- What it does: it is the base of an electronics box on a walking exoskeleton, carrying a circuit board and staying on the machine when the cover comes off.
- Positions are from the middle, in mm, along and across.
- Machine side: two M4 screws at 25 either way along the middle line. They come from behind, through holes of 4.3 to 4.5.
- Cover: 96 x 62 outside, on four posts at 43 and 26, each with an M3 screw from the front through a 3.4 hole.
- Board: 76 x 46 and 1.6 thick, with 3.2 holes at 34 and 19. It needs at least 3 free beneath it and is held by 2.9 x 6.5 tapping screws.
- Both sets of machine screws are undone often.
- Indoors. 3 a year in blue; other colours bring it to 12.

Screws that are undone often need metal threads, and the board needs standoffs. A printed PETG plate gives both in one piece, lying on its flat outer face with every boss pointing up, so it needs no support.

The plate is 96 x 62 x 4 mm, to match the cover. Four 7 mm standoffs lift the board to 10 mm. Their 2.3 mm holes are 7 mm deep, and the tapping screws reach 4.9 mm into them.

Two 11 mm bosses at the mounting screws rise to 6 mm, which gives a 6 mm long M4 insert its full length and still leaves 4 mm under the board. The corners take M3 inserts as long as the plate is thick.

Each insert is wider than the screw hole in the piece that it is drawn against. Tightening therefore presses it on that piece and does not pull it out of the plastic.

The part in build123d (millimetres):

```python
"""Blue lid."""

from collections import namedtuple
from build123d import *

LEFT, RIGHT = 1, -1
SIDES = (LEFT, RIGHT)
BOX_L = 96
BOX_H = 62
LID_T = 4
BOX_SCREW_AT = (43, 26)
BOX_MOUNT_AT = 25
CARRIER_SCREW_AT = (34, 19)
CARRIER_Z = 10
PITCH = {2: 0.4, 3: 0.5, 4: 0.7, 5: 0.8, 6: 1, 8: 1.25}
TAP_DRILL = {2: 1.6, 3: 2.5, 4: 3.3, 5: 4.2, 6: 5, 8: 6.8}
UP, DOWN = (0, 0, 1), (0, 0, -1)
STANDING = (Align.CENTER, Align.CENTER, Align.MIN)
Holes = namedtuple("Holes", "mouths along d depth kind sink through", defaults=("drill", 0, False))


def corners(x, y):
    return [(i * x, j * y) for i in SIDES for j in SIDES]


def drill(table):
    """Cuts a table of holes out of the piece that is being built."""
    for h in table:
        with Locations(*[Plane(mouth, z_dir=h.along).location for mouth in h.mouths]):
            Cylinder(h.d / 2, h.depth, align=STANDING, mode=Mode.SUBTRACT)
            if h.kind == "tap" and not h.through:
                Cylinder(TAP_DRILL[h.d] / 2, h.depth + 3 * PITCH[h.d], align=STANDING, mode=Mode.SUBTRACT)
            if h.sink:
                Cone(h.sink / 2, h.d / 4, (h.sink - h.d / 2) / 2, align=STANDING, mode=Mode.SUBTRACT)


def rod(d, z0, z1, mode=Mode.ADD):
    with Locations((0, 0, z0)):
        Cylinder(d / 2, z1 - z0, align=STANDING, mode=mode)


def at_z(points, z):
    return [(p[0], p[1], z) for p in points]


BOX_MOUNTS = [(side * BOX_MOUNT_AT, 0) for side in SIDES]
LID_BOSS_TOP = 6

with BuildPart() as piece:
    with BuildSketch():
        RectangleRounded(BOX_L, BOX_H, 2)
    extrude(amount=LID_T)
    with Locations(*corners(*CARRIER_SCREW_AT)):
        rod(7, LID_T, CARRIER_Z)
    with Locations(*BOX_MOUNTS):
        rod(11, LID_T, LID_BOSS_TOP)
    drill([Holes(at_z(corners(*BOX_SCREW_AT), 0), UP, 4, LID_T), Holes(at_z(corners(*CARRIER_SCREW_AT), CARRIER_Z), DOWN, 2.3, 7),
           Holes(at_z(BOX_MOUNTS, 0), UP, 5, LID_BOSS_TOP)])

result = piece.part
```
